Between picture lines, a satellite's scanning mirror looks at two dark surfaces of known temperature, which calibrate its infrared channel. Design that surface: two in each satellite, four a year.

- Datum: midway between its two screws, on the mounting face; y points away from the mount.
- Mount: 2 mm sheet with 3.4 mm holes at x = +/-28. The sheet ends 10.5 mm beyond the screw line.
- The mirror sees x = +/-30, y = 40 to 82, on the face away from the mount.
- A thermistor, 8 x 10 mm, is bonded to that face, outside the mirror's view.
- One temperature within 0.5 K at a net 50 W/m2 of radiation.
- Room: x = +/-50, and y up to 96.
- Launch shaking at 10 g; vacuum.

The thermistor reads one spot, so the whole plate has to share that spot's temperature. That calls for a good conductor with some thickness. In 4 mm 6061 the drop over the 94 mm reach is q L² / 2kt = 50 x 0.094² / (2 x 167 x 0.004) = 0.33 K, inside the 0.5 K. At 2 mm it would be 0.66 K and fail.

The plate is 80 mm wide and runs from 9 mm behind the screws to 94 mm in front, so it covers the mirror's view with a margin on every side. The thickness also takes two M3 threads directly, so no nuts stand up in view. Beyond the mount's edge 83.5 mm hang free; as a plain cantilever that rings near 470 Hz.

It is laser-cut from plate with 3 mm corner radii, tapped and painted black.

The model, in FreeCAD:

```python
"""Reference target. Thick enough to have one temperature, which its thermistor reads.

The mounting face is z = 0. Here y points toward the mount, opposite to the brief's y, so the free end lies at y = -94.
"""

import FreeCAD as App
import Part
from FreeCAD import Vector

SIDES = (-1, 1)
TRAY_T = 2
TARGET = (80, 94, 4)
TARGET_ROOT = 9

TARGET_BOLTS = [Vector(side * 28, 0, -TRAY_T) for side in SIDES]

width, reach, t = TARGET
part = Part.makeBox(width, reach + TARGET_ROOT, t, Vector(-width / 2, -reach, 0))
corners = [e for e in part.Edges if abs(e.Length - t) < 1e-6]
part = part.makeFillet(3, corners)
part = part.cut([Part.makeCylinder(3 / 2, TRAY_T + t, point) for point in TARGET_BOLTS])

result = part
Part.show(result)
```
